- Seals a cover over five gas unions to the inside of a control tower's wall, so that leaking oxygen stays away from the electrics.
- Datum: middle of the cover; x toward the tower's back, y up.
- Cover: 60 x 118 mm outside with 13 mm corners, rim 5 mm wide. It is held 2 mm off the wall.
- Two standoffs, 7.1 mm across, at (-16, -45) and (16, 45), pass through the cover's room.
- Unions, with nuts 14 mm across flats, at (-14, 42), (-14, 11), (-14, -20), (14, 19) and (14, -43).
- Vent slot in the wall, 16 x 3 mm, at (2, -52); it must stay open.
- It is placed by feel, through a hatch on the far side of the tower.
- 150 a year.

A foam ring only 5 mm wide is floppy and won't stay on a vertical wall while the cover is brought up. So the ring has two round ears, 20 mm across, with 7.1 mm holes that slip over the standoffs. They hold and locate it without glue.

The ears grow inward, where there is room: about 7 mm to the nearest union's nut, and more than 1 mm to the vent slot. The ring itself matches the cover's rim, and its inner edge passes the slot by 0.5 mm.

Closed-cell EPDM foam, 3 mm thick, is squeezed to the 2 mm gap, by a third. That makes up for unevenness in wall and rim. It is laser-cut in one piece, ears included, so the shape costs no tool.

The model, in build123d:

```python
"""Outlet gasket."""

from build123d import *

STANDOFF_HOLE = {3: 4.2, 4: 7.1}
OUTLET_W = 50
OUTLET_H = 108
OUTLET_R = 8
OUTLET_RIM = 5
OUTLET_SCREWS = [(-16, -45), (16, 45)]
OUTLET_EAR = 20
GAS_FOAM = 3
CUT = Mode.SUBTRACT


def holes(d, places):
    with Locations(*places):
        Circle(d / 2, mode=CUT)


def outlet_outline(grow=0):
    with BuildSketch() as outline:
        RectangleRounded(OUTLET_W + 2 * grow, OUTLET_H + 2 * grow, OUTLET_R + max(grow, 0))
    return outline.sketch


with BuildPart() as gasket:  # drawn at its free thickness
    with BuildSketch():
        add(outlet_outline(OUTLET_RIM))
        add(outlet_outline(), mode=CUT)
        with Locations(*OUTLET_SCREWS):
            Circle(OUTLET_EAR / 2)
        holes(STANDOFF_HOLE[4], OUTLET_SCREWS)
    extrude(amount=GAS_FOAM)

result = gasket.part
```
